- The fixed base inside a liquid-filled vacuum gauge: it carries the pressure tube, movement and dial, and passes vacuum to the tube.
- Datum: pointer axis x = y = 0; z = 0 on the inlet axis, z toward the dial.
- Inlet: along y through the case's flat wall, whose inner face is y = -22.5. A connector with M8 x 0.75 thread enters 6.3 mm and clamps the wall against this part.
- Its O-ring, 1 mm cord on a 7 mm groove floor, sits 1.25 mm inside that face and needs 25% squeeze.
- Pressure tube: flat, 10 mm along z (centred on z = 0) by 2 mm, round edges, soldered in. Its end is at (-4.9, -14.0), and it leaves at 155° from +x.
- Movement plate: underside z = 3.5, edge at y = -9.3, M1.6 screws at (±3.4, -7.5).
- Dial: underside z = 10.7, M1.6 screws at (±3.4, -12).
- A flat pad inside the case back, at z = -8.5, can stop rotation.
- 20,000 a year, 1 bar.

Several faces and holes must agree in position, so this is one milled block. C360 brass machines quickly and takes solder.

It is 14 mm wide with a stepped profile: the dial seat is at z = 10.7 and the movement ledge at 3.5, starting at y = -9.5 to clear the plate by 0.2 mm. The back lies on the case's pad at z = -8.5, which stops the block turning as the connector is tightened.

The inlet is tapped 7.3 mm deep for 6.3 mm of entry. Its mouth is bored to 8.5 mm, which leaves 0.75 mm for the 1 mm O-ring: 25% squeeze. A 60° lead-in protects the ring.

The tube's pocket is 10.1 x 2.1 mm with round ends for an end mill, leaving 0.05 mm all round for solder. It is about 2.3 mm deep at its middle. A 1 mm hole runs on from its floor into the inlet. Four M1.6 holes are tapped 3.3 mm deep.

The model, in build123d:

```python
"""Gauge block."""

from math import cos, radians, sin, tan
from build123d import *

DRILL_POINT = 140
CASE_T = 0.5
CASE_FLAT = 23
CASE_BACK = -11.5
DENT_DEPTH = 2.5
SPIGOT_D = 8
SPIGOT_DRILL = 7.25
BLOCK_TAP = 7.3
BLOCK_DEPTH = 9
FEED_D = 1
RING_BORE, RING_DEPTH, LEAD_IN_D, LEAD_IN_ANGLE = 8.5, 2, 9.2, 60
BLOCK_W, BLOCK_Y, LEDGE_Y, LEDGE_Z = 14, (CASE_T - CASE_FLAT, -4.5), -9.5, 3.5
BLOCK_BACK = CASE_BACK + DENT_DEPTH + CASE_T
DIAL_Z = 10.7
SCREW_D = 1.6
SCREW_DRILL = 1.25
SCREW_TAP = 3.3
SCREW_DEPTH = 3.9
DIAL_SCREWS, MOVEMENT_SCREWS = [(-3.4, -12), (3.4, -12)], [(-3.4, -7.5), (3.4, -7.5)]
TUBE_CENTRE = Vector(0, 2.5)
TUBE_R = 17
TUBE_START = 245
TUBE_LEAD = 2.5
TUBE_W = 10
TUBE_T = 2
SOLDER_GAP = 0.05


def polar(radius, angle):
    return Vector(radius * cos(radians(angle)), radius * sin(radians(angle)))


TUBE_ROOT = Pos(TUBE_CENTRE + polar(TUBE_R, TUBE_START)) * Rot(Z=TUBE_START - 90) * Pos(-TUBE_LEAD, 0)


def turned(outline, axis=Axis.Z, mode=Mode.ADD, blends=(), radius=1):
    """Revolves an outline, closed to its axis, into the part being built; blends are the corners to round."""
    plane = Plane.YX if axis == Axis.X else Plane.XY if axis == Axis.Y else Plane.XZ
    ends = [(0, at) for d, at in (outline[-1], outline[0]) if d]
    with BuildSketch(plane) as half:
        Polygon(*[(d / 2, at) for d, at in outline], *ends, align=None)
        for d, at in blends:
            fillet(half.vertices().sort_by_distance((d / 2, at))[0], radius)
    revolve(half.sketch, axis, mode=mode)


def tapped(mouth, way, thread, tap_depth, drill, depth):
    """Outline of a tapped blind hole that ends in the drill's point."""
    point = drill / 2 / tan(radians(DRILL_POINT / 2))
    steps = [(thread, 0), (thread, tap_depth), (drill, tap_depth), (drill, depth), (0, depth + point)]
    return [(d, mouth + way * at) for d, at in steps]


def tube_pocket(plane, depth):
    with BuildSketch(plane) as mouth:
        SlotOverall(TUBE_W + 2 * SOLDER_GAP, TUBE_T + 2 * SOLDER_GAP, rotation=90)
    extrude(mouth.sketch, depth, mode=Mode.SUBTRACT)


root = Plane(TUBE_ROOT * Plane.YZ.location)
lead_in = (LEAD_IN_D - RING_BORE) / 2 / tan(radians(LEAD_IN_ANGLE / 2))
with BuildPart() as screw_hole:
    turned(tapped(0, -1, SCREW_D, SCREW_TAP, SCREW_DRILL, SCREW_DEPTH))
with BuildPart() as block:
    with BuildSketch(Plane.YZ):
        Polygon((BLOCK_Y[0], BLOCK_BACK), (BLOCK_Y[1], BLOCK_BACK), (BLOCK_Y[1], LEDGE_Z), (LEDGE_Y, LEDGE_Z),
                (LEDGE_Y, DIAL_Z), (BLOCK_Y[0], DIAL_Z), align=None)
    extrude(amount=BLOCK_W / 2, both=True)
    turned(tapped(BLOCK_Y[0], 1, SPIGOT_D, BLOCK_TAP, SPIGOT_DRILL, BLOCK_DEPTH), Axis.Y, Mode.SUBTRACT)
    turned([(LEAD_IN_D, BLOCK_Y[0]), (RING_BORE, BLOCK_Y[0] + lead_in), (RING_BORE, BLOCK_Y[0] + RING_DEPTH)], Axis.Y, Mode.SUBTRACT)
    tube_pocket(root, TUBE_LEAD + 1)
    with Locations(root):
        Cylinder(FEED_D / 2, 2 * TUBE_LEAD, mode=Mode.SUBTRACT)
    with Locations(*[(*p, DIAL_Z) for p in DIAL_SCREWS], *[(*p, LEDGE_Z) for p in MOVEMENT_SCREWS]):
        add(screw_hole.part, mode=Mode.SUBTRACT)

result = block.part
```
